- Closes the lower end of a surface-mounted outdoor meter box and lets the conduits out.
- Datum: the outer face of the box's back, and the centreline seen from the front.
- The box is a bare aluminium U, 1.5 mm thick, 181 mm between its sides and 104 mm deep from the datum.
- House conduit, 2 inch: on the centreline, 42 mm deep, opening 62.7 mm.
- Earth-rod conduit, 3/4 inch: 64 mm right, 33 mm deep, opening 28.2 mm.
- Some sites need a 1/2 or 3/4 inch outlet 64 mm left, 33 mm deep.
- A steel hasp, 27 mm wide, lies on the floor from 82 mm deep forward. Its two 3 mm fixings are 8.5 mm either side of centre, 94 mm deep.
- Two M4 cover screws come up from below, 80 mm either side, 92 mm deep.
- Rain that gets in must run out, and the part must be earthed to the box.
- Mass: 100 g at most. Quantity: 20,000 a year.

The mass limit points to aluminium. The part has about 19,800 mm² of sheet, so 1.5 mm of 5052 weighs 19,800 x 1.5 x 0.00268 = 80 g. Steel only 1 mm thick would weigh about 155 g.

One die pierces and blanks it, then a brake raises 16 mm flanges at the back and sides. Six 3 mm rivets through these flanges hold it to the box and earth it. Their holes are 3.3 mm, to take up the scatter of the bends.

The flanges don't meet at the rear corners. The gaps, about 3 mm square, are the drains, so no separate holes are needed.

The two outlets always used are punched open. The optional one is a knockout with a 22.2 mm slug inside a 28.2 mm ring, each on a single tie.

Sheet of 1.5 mm holds only two turns of M4. A collar raised 1.5 mm round each cover screw doubles that to four.

The model, in OpenSCAD:

```openscad
/* Bottom. */

$fn = 96;

WIDTH = 184;
DEPTH = 104;
SHEET = 1.5;  // also the inside radius of its bends
BEND = 2 * SHEET;
INSIDE = WIDTH / 2 - SHEET;
// NEMA 250 conduit openings
TRADE_1_2 = 22.2;
TRADE_3_4 = 28.2;
TRADE_2 = 62.7;
BOTTOM_RINGS = [TRADE_3_4, TRADE_1_2];
RING_STEP = 1;  // the most that a knockout's ring stands out of the sheet; the rest of its edge stays wedged in it
RIVET_HOLE = 3.3;
COLLAR_H = 1.5;  // tapped collars
CORNER = 1.5;
FLANGE = 16;
FLANGE_RIVET = 9;
BOTTOM_RIVET_X = 67;
BOTTOM_RIVET_DEPTHS = [22, 86];
MAIN_DEPTH = 42;
BRANCH_X = 64;
BRANCH_DEPTH = 33;
// the cover screws go up through the lid's lower flange into the front corners, clear of all conduits
COVER_X = 80;
COVER_DEPTH = 92;
HASP_T = 2;
HASP_RIVET_X = 8.5;
HASP_RIVET_DEPTH = 94;
SIDES = [-1, 1];
EPS = 0.01;  // overlap of cuts and joints

width = 2 * (INSIDE - BEND);
length = DEPTH - SHEET - BEND;
middle = length / 2 - DEPTH;

// A place on the back, with z toward the wall.
module rear(x, height, depth = 0) {
    translate([x, -depth, height]) rotate([-90, 0, 0]) children();
}

// A place on a side, with z outward.
module flank(x, height, depth) {
    translate([x, -depth, height]) rotate([0, 90 * sign(x), 0]) children();
}

module cover_collars() {
    for (s = SIDES) translate([s * COVER_X, -COVER_DEPTH, 0]) children();
}

// The frame of ring n of a knockout, bent at its own tie and at those of the rings around it.
module ring_tilt(rings, n) {
    tilt = RING_STEP / rings[0] * 180 / PI;
    if (n < 0)
        children();
    else {
        hinge = rings[n] / 2 + SHEET;
        ring_tilt(rings, n - 1)
            translate([0, -hinge, 0])
                rotate([(n % 2 == 0 ? 1 : -1) * tilt, 0, 0])
                    translate([0, hinge, 0])
                        children();
    }
}

// A slug and its rings, sheared without a gap and left in the wall. The ties, on -y, widen outward, so that they break from the middle.
module knockout(rings) {
    for (n = [0 : len(rings) - 1])
        difference() {
            intersection() {
                cylinder(h = 2 * BEND, r = rings[n] / 2 + EPS, center = true);
                ring_tilt(rings, n)
                    translate([0, 0, -SHEET / 2])
                        cube([1.5 * rings[n], 1.5 * rings[n], SHEET], center = true);
            }
            if (n + 1 < len(rings))
                cylinder(h = 3 * BEND, d = rings[n + 1], center = true);
        }
}

module rivet_hole() {
    translate([0, 0, -SHEET - HASP_T])
        cylinder(h = SHEET + HASP_T + EPS, d = RIVET_HOLE);
}

module rivet_holes() {
    for (s = SIDES) {
        rear(s * BOTTOM_RIVET_X, FLANGE_RIVET) rivet_hole();
        for (d = BOTTOM_RIVET_DEPTHS)
            flank(s * WIDTH / 2, FLANGE_RIVET, d) rivet_hole();
        translate([s * HASP_RIVET_X, -HASP_RIVET_DEPTH, 0])
            rotate([180, 0, 0]) rivet_hole();
    }
}

// The section of a flange: flat toward -x, bent up to the height.
module bent_section(height) {
    centre = [-BEND, BEND];
    polygon(concat(
        [[-2 * BEND, 0]],
        [for (a = [-90 : 5 : 0]) centre + BEND * [cos(a), sin(a)]],
        [[0, height], [-SHEET, height]],
        [for (a = [0 : -5 : -90]) centre + SHEET * [cos(a), sin(a)]],
        [[-2 * BEND, SHEET]]
    ));
}

// A wall on the x axis, bent up from a plate that lies toward -y.
module flange(length, height) {
    intersection() {
        rotate([90, 0, 90])
            linear_extrude(length + 2, center = true)
                bent_section(height);
        rotate([90, 0, 0])
            linear_extrude(6 * BEND, center = true)
                hull() {
                    translate([-length / 2, -1]) square([length, BEND]);
                    for (s = SIDES)
                        translate([s * (length / 2 - CORNER), height - CORNER])
                            circle(CORNER);
                }
    }
}

module bottom() {
    difference() {
        union() {
            translate([-width / 2, middle - length / 2, 0])
                cube([width, length, SHEET]);
            translate([0, -SHEET, 0])
                flange(width, FLANGE);  // the open corners drain the box
            for (s = SIDES)
                translate([s * INSIDE, middle, 0])
                    rotate([0, 0, -s * 90])
                        flange(length, FLANGE);
            cover_collars()
                cylinder(h = SHEET + COLLAR_H, d = 4 + SHEET);
        }
        // the two outlets in use are punched open instead of knocked out on site
        translate([0, -MAIN_DEPTH, 0])
            cylinder(h = 2 * BEND, d = TRADE_2, center = true);
        translate([BRANCH_X, -BRANCH_DEPTH, 0])
            cylinder(h = 2 * BEND, d = TRADE_3_4, center = true);
        translate([-BRANCH_X, -BRANCH_DEPTH, 0])
            cylinder(h = 2 * BEND, d = BOTTOM_RINGS[0], center = true);
        cover_collars()
            translate([0, 0, -EPS])
                cylinder(h = SHEET + COLLAR_H + 2 * EPS, d = 4);
        rivet_holes();
    }
    translate([-BRANCH_X, -BRANCH_DEPTH, 0])
        rotate([0, 180, 0])
            knockout(BOTTOM_RINGS);
}

bottom();
```
